An ultrasonic sensor looks out of the back of a delivery robot and has to hang under its deck.

Measure from the centre of the sensor's back face, with y pointing inward, away from the view, and z up.
- Sensor: 48 wide, 22 high, 20 g; two M3 threads in its back at x ±18, z 0. Its plug leaves the back at the centre, through a socket 9 mm square.
- Deck: underside at z 16, with M4 threads at x ±18, y 12, reached from below.
- The charging port's top is at z −19.
- Plugging in the lead may push with 20 N.
- Indoor use; 200 a year.

One bend joins the two faces that matter: an upright one for the sensor and a flange under the deck. I laser-cut it from 2 mm 5052 aluminium, 52 wide, just over the sensor's 48.

The flange turns inward and is 20 deep, so its screws, 12 from the sensor's back, can be reached from below and their heads clear the bend. The upright ends at z −12, covering the sensor's back and staying 7 above the charging port.

A 14 mm hole in the middle passes the plug. Beside it are 3.4 mm holes for the sensor, and the flange has 4.5 mm holes for the deck screws. The 20 N push acts 15 below the flange and bends the sheet with 300/(52 × 2²/6) = 9 MPa, so it needs no ribs.

CAD program (CadQuery, mm):

```python
"""Rear sonar bracket."""

import cadquery as cq

CLEAR = {3: 3.4, 4: 4.5, 5: 5.5, 6: 6.6, 8: 9}


def two(x, y=0):
    return [(-x, y), (x, y)]


PLATE_T = 2
TOP_Z = 214
SONAR_HOLES = two(18)
SONAR_EARS = two(18, 12)
REAR_EYE_Z = 198


def sonar_bracket(eye_z):
    top = TOP_Z - eye_z
    return (
        cq.Workplane("YZ")
        .polyline([
            (20, top), (0, top), (0, -12),
            (PLATE_T, -12), (PLATE_T, top - PLATE_T), (20, top - PLATE_T),
        ])
        .close()
        .extrude(26, both=True)
        # the bend, outside and inside
        .edges(cq.selectors.NearestToPointSelector((0, 0, top)))
        .fillet(2 * PLATE_T)
        .edges(cq.selectors.NearestToPointSelector((0, PLATE_T, top - PLATE_T)))
        .fillet(PLATE_T)
        # holes in the top flange
        .copyWorkplane(cq.Workplane("XY"))
        .pushPoints(SONAR_EARS)
        .circle(CLEAR[4] / 2)
        .cutBlind(top + 1)
        # holes in the upright plate
        .copyWorkplane(cq.Workplane("XZ", origin=(0, -1, 0)))
        .pushPoints(SONAR_HOLES)
        .circle(CLEAR[3] / 2)
        .cutBlind(-(PLATE_T + 2))
        .copyWorkplane(cq.Workplane("XZ", origin=(0, -1, 0)))
        .circle(14 / 2)
        .cutBlind(-(PLATE_T + 2))
    )


result = sonar_bracket(REAR_EYE_Z)
```
